This part ties a walker's three drive stations together, at 0 (front), 120 and 240 degrees about a vertical axis. The user walks inside and enters from the rear through at least 350 mm.

Measure from that axis, outward along each station and sideways from it. Two gussets bolt on from below by M5 screws at 335 and 401 mm out, 42 mm to each side. Each also has a 5 mm dowel at 368 mm, 42 mm to the side. A post plate lies on top and shares these screws and dowels. The wheel bracket's outer face is at 420 mm. A circuit board hangs on four M3 studs at 330.5 and 397.5 mm, 28.5 mm to each side.

At the front, M3 scanner screws pass upward at (60, 380), (100, 340), (-100, 380) and (-60, 340), sideways (positive to the user's left) and out.

A wheel lifts with 0.8 kN at up to 491 mm while a post presses down at 368 mm. In use each post is clamped at its foot and at the arm rest above. Indoors; five a year.

The part has to join three stations stiffly and leave the middle and rear open, so it is a flat open ring. At five a year a laser-cut 6061 plate needs no fixture for welding; the screw holes are drilled in a jig and the dowel seats routed.

The outer radius of 420 mm ends flush with the brackets. The inner radius of 315 mm leaves about 15 mm from the innermost stud's hole to the edge. The ends run 54 mm past the rear stations, 12 mm beyond the centres of the last screws, and leave about 480 mm to walk through.

The wheel's lift acts up to 123 mm outside the post: 98 N m of twist. In a section of 105 by 7.94 mm that is 3 × 98,000 / (105 × 7.94²) = 44 MPa, modest for 6061-T6. The plate is limber, though: with a torsion constant of 105 × 7.94³ / 3 = 17,500 mm⁴, it would by itself turn 98,000 / (26,000 × 17,500) = 0.00022 rad per mm, over 1° in every 100 mm. The clamped posts have to help it hold the stations upright, so nobody may lean on the walker while a clamp is loose.

At each station one dowel has a 5.1 mm hole and the other a slot that points at it, so the pair fixes the angle without fighting over spacing. Edges are broken by 0.5 mm.

The part in CadQuery (millimetres):

```python
"""Base ring. The vertical axis is z, with the underside at z = 0; the front station lies on -y and the user's left on +x."""

from math import cos, radians, sin, sqrt
import cadquery as cq

STATIONS = (0, 120, 240)
CLEAR = {2.5: 2.9, 3: 3.4, 4: 4.5, 5: 5.5, 6: 6.6}
EDGE = 0.5  # lead-in chamfers and broken edges
PLATE_T = 7.94
RING_RO = 420
RING_RI = 315
RING_END, RING_CORNER = 54, 10  # the ring ends this far past a rear station
FOOT_R = 368
FOOT_SCREW_SPAN = 66
GUSSET_X = 42
DOWEL_D = 5
DOWEL_PLAY, DOWEL_SLOT = 0.1, 7  # one dowel of a pair stands in a hole, the other in a slot that points at it
SCANNER_BOLTS = 40
SCANNER_X, SCANNER_Y = 80, 8  # from the post's foot
DRIVER_R = 364
DRIVER_HOLES = [(x, y) for x in (-28.5, 28.5) for y in (-33.5, 33.5)]


def turn(x, y, angle):
    a = radians(angle)
    return x * cos(a) - y * sin(a), x * sin(a) + y * cos(a)


def open_ring(outer, inner, past, corner):
    """A flat ring that is open at the rear; each end is cut parallel to its rear station's direction."""
    xo, yo = turn(past, -sqrt(outer**2 - past**2), STATIONS[1])
    xi, yi = turn(past, -sqrt(inner**2 - past**2), STATIONS[1])
    return (
        cq.Workplane("XY")
        .moveTo(-xo, yo)
        .threePointArc((0, -outer), (xo, yo))
        .lineTo(xi, yi)
        .threePointArc((0, -inner), (-xi, yi))
        .close()
        .extrude(PLATE_T)
        .edges("|Z")
        .fillet(corner)
    )


def dowel_seats():
    return (
        cq.Workplane("XY")
        .moveTo(-GUSSET_X, -FOOT_R)
        .circle((DOWEL_D + DOWEL_PLAY) / 2)
        .moveTo(GUSSET_X, -FOOT_R)
        .slot2D(DOWEL_SLOT, DOWEL_D + DOWEL_PLAY)
        .extrude(PLATE_T)
    )


def on_stations(points):
    return [turn(x, y, a) for a in STATIONS for x, y in points]


FOOT_SCREWS = [(x, y) for x in (-GUSSET_X, GUSSET_X) for y in (-FOOT_SCREW_SPAN / 2, FOOT_SCREW_SPAN / 2)]
RING_SCREWS = on_stations([(x, y - FOOT_R) for x, y in FOOT_SCREWS])
RING_STANDOFFS = on_stations([(x, y - DRIVER_R) for x, y in DRIVER_HOLES])
SCANNER_SCREWS = [(x + k * SCANNER_BOLTS / 2, SCANNER_Y + k * SCANNER_BOLTS / 2) for x in (-SCANNER_X, SCANNER_X) for k in (-1, 1)]
RING_SCANNER_SCREWS = [(x, y - FOOT_R) for x, y in SCANNER_SCREWS]

seats = dowel_seats()
ring = open_ring(RING_RO, RING_RI, RING_END, RING_CORNER)
for a in STATIONS:
    ring = ring.cut(seats.rotate((0, 0, 0), (0, 0, 1), a))
ring = ring.faces("|Z").edges().chamfer(EDGE)
for places, d in ((RING_SCREWS, CLEAR[5]), (RING_STANDOFFS, 3), (RING_SCANNER_SCREWS, CLEAR[3])):
    ring = ring.faces(">Z").workplane(origin=(0, 0, 0)).pushPoints(places).hole(d)

result = ring
```
